Two of these gears sit in each toy claw machine, 200,000 a year, and turn the shafts that move its gantry. Each meshes with a 10-tooth pinion of module 0.5, 20° and profile shift +0.4, at 11 mm centre distance, and must slow it 3.4 times. It drives a 3 mm hexagon shaft, and one of the two also slides along its shaft as the carriage travels.

Along the axis, from the inner face of the teeth, the case offers bearings bored 5.75 mm: a rib from 0.2 to 1.8 mm behind that face, and a wall from 5.55 to 7.15 mm in front of it. In one place a fixed stop stands 2.0 mm behind the face; in the same place a pinion's hub begins 7.35 mm in front. The torque is 27 mN m in use and 106 mN m with the motor stalled, at 64 rpm.

Sliding on steel and running in plastic bearings with a little grease suits acetal, and moulding gives teeth, journals and bore in one shot.

A ratio of 3.4 means 34 teeth. They take a shift of −0.4, which balances the pinion's +0.4 and keeps the centres at 11 mm. The teeth are 3 mm wide; stalled, they carry 106 / 8.5 = 12.5 N.

The hexagon bore is 3.15 mm, so the gear slides freely on its shaft. Round it, 5.6 mm journals leave nearly 1 mm of wall at the hexagon's corners. A 7.2 mm shoulder fills the space between teeth and case wall to within 0.15 mm and sets the end play.

The inner journal is only 1.3 mm long. The mould's gate sits on its end, and a stub up to 0.5 mm high still clears the fixed stop. The outer journal runs through the whole wall and ends short of the hub beyond.

CAD program (CadQuery, mm):

```python
"""Output gear."""

from math import acos, cos, pi, radians, sin, tan
import cadquery as cq

MODULE = 0.5
PRESSURE = 20
GEAR_Z = 34
SHIFT = 0.4
BACKLASH = 0.08  # off each tooth
FACE = 3
GEAR_PLAY = 0.15
HEX = 3
GATE_ROOM = 0.5  # for a gate's vestige
JOURNAL_D, JOURNAL_L, GEAR_SHOULDER = 5.6, 1.8, 2.4
GATED_JOURNAL_L = JOURNAL_L - GATE_ROOM


def polar(r, angle):
    return r * cos(angle), r * sin(angle)


def gear_outline(module, teeth, shift=0, turn=0):
    """Involute teeth, one of them on +x before the turn."""
    pitch, alpha = module * teeth / 2, radians(PRESSURE)
    base, tip, root = pitch * cos(alpha), pitch + module * (1 + shift), pitch - module * (1.25 - shift)

    def half(r):
        angle = acos(min(base / r, 1))
        return (module * (pi / 2 + 2 * shift * tan(alpha)) - BACKLASH) / (2 * pitch) + tan(alpha) - alpha - tan(angle) + angle

    middle, step = (base + tip) / 2, 2 * pi / teeth
    outline = cq.Workplane("XY").moveTo(*polar(root, radians(turn) - step + half(base)))
    for k in range(teeth):
        a = radians(turn) + k * step
        outline = (
            outline.lineTo(*polar(root, a - half(base)))
            .lineTo(*polar(base, a - half(base)))
            .threePointArc(polar(middle, a - half(middle)), polar(tip, a - half(tip)))
            .lineTo(*polar(tip, a + half(tip)))
            .threePointArc(polar(middle, a + half(middle)), polar(base, a + half(base)))
            .lineTo(*polar(root, a + half(base)))
        )
    return outline.close()


length = GATED_JOURNAL_L + FACE + GEAR_SHOULDER + JOURNAL_L
end = cq.Workplane("XY", origin=(0, 0, -GATED_JOURNAL_L))

gear = gear_outline(MODULE, GEAR_Z, -SHIFT, 180 / GEAR_Z).extrude(FACE)
gear = gear.union(end.circle(JOURNAL_D / 2).extrude(length))
gear = gear.union(
    cq.Workplane("XY", origin=(0, 0, FACE)).circle((JOURNAL_D + 1.6) / 2).extrude(GEAR_SHOULDER)
)
gear = gear.cut(end.polygon(6, (HEX + GEAR_PLAY) / cos(pi / 6)).extrude(length))

result = gear
```
